Needed: the top closure of an oil-filled spring strut, four to a machine, 160 a year. The strut carries part of a laundry machine's tub.

- The strut's tube is 114.3 mm outside and 102.3 mm inside, with two opposite 13.5 mm holes 20 mm below its rim.
- An M24 rod runs through on the centre line and slides 15 mm up and down.
- A spring, 96 mm outside and 60 mm inside, pushes up from within. Its top must sit 35 mm below the rim.
- The push reaches 9.9 kN and varies nine times a second.
- The closure must come off so that the spring can be changed.

Everything here is round, so this is a turned piece in mild steel. A 10 mm flange of 114 mm rests on the rim. A spigot of 101.4 mm drops into the bore with 0.45 mm to spare and ends 35 mm down, where its flat face takes the spring.

The 26 mm bore leaves the rod 1 mm all round. It is not a seal, so some oil mist can escape.

The spring tries to lift the cap out. Two M12 bolts through the tube's holes hold it, each with 5 kN in shear: 59 MPa on the thread's 84 mm². Their tapped holes are 22 mm deep, radial and blind, and stop short of the rod's bore. A welded cap would need no threads, but then the spring could not be changed.

The spring is still squeezed when the bolts come out, and would throw the cap off. The rod is threaded all along and carries the spring's foot. So prop the tub, run an M24 nut down the rod hard onto the cap, and only then take out the bolts. Back the nut off until the spring is slack.

CAD program (CadQuery, mm):

```python
"""Damper cap, drawn upside down: z = 0 is the flange's outer face, the tube's rim is at z = 10, and z runs down into the tube."""

import cadquery as cq

cap_outside, cap_inside = [(57, 0), (57, 10), (50.7, 10), (50.7, 44), (49.7, 45)], [(13, 0), (13, 45)]
PITCH = {12: 1.75}


def tapped(d, deep, plane):
    """Blind threads, with the tap drill three pitches deeper."""
    thread = plane.circle(d / 2).extrude(-deep, combine=False)
    drill = plane.circle(round(d - PITCH[d], 1) / 2).extrude(-(deep + 3 * PITCH[d]), combine=False)
    return thread.union(drill)


result = (
    cq.Workplane("XZ")
    .polyline(cap_outside + cap_inside[::-1])
    .close()
    .revolve(360, (0, 0), (0, 1))
)

for side, y in (("XZ", -cap_outside[2][0]), ("ZX", cap_outside[2][0])):
    result = result.cut(tapped(12, 22, cq.Workplane(side, origin=(0, y, 30))))
```
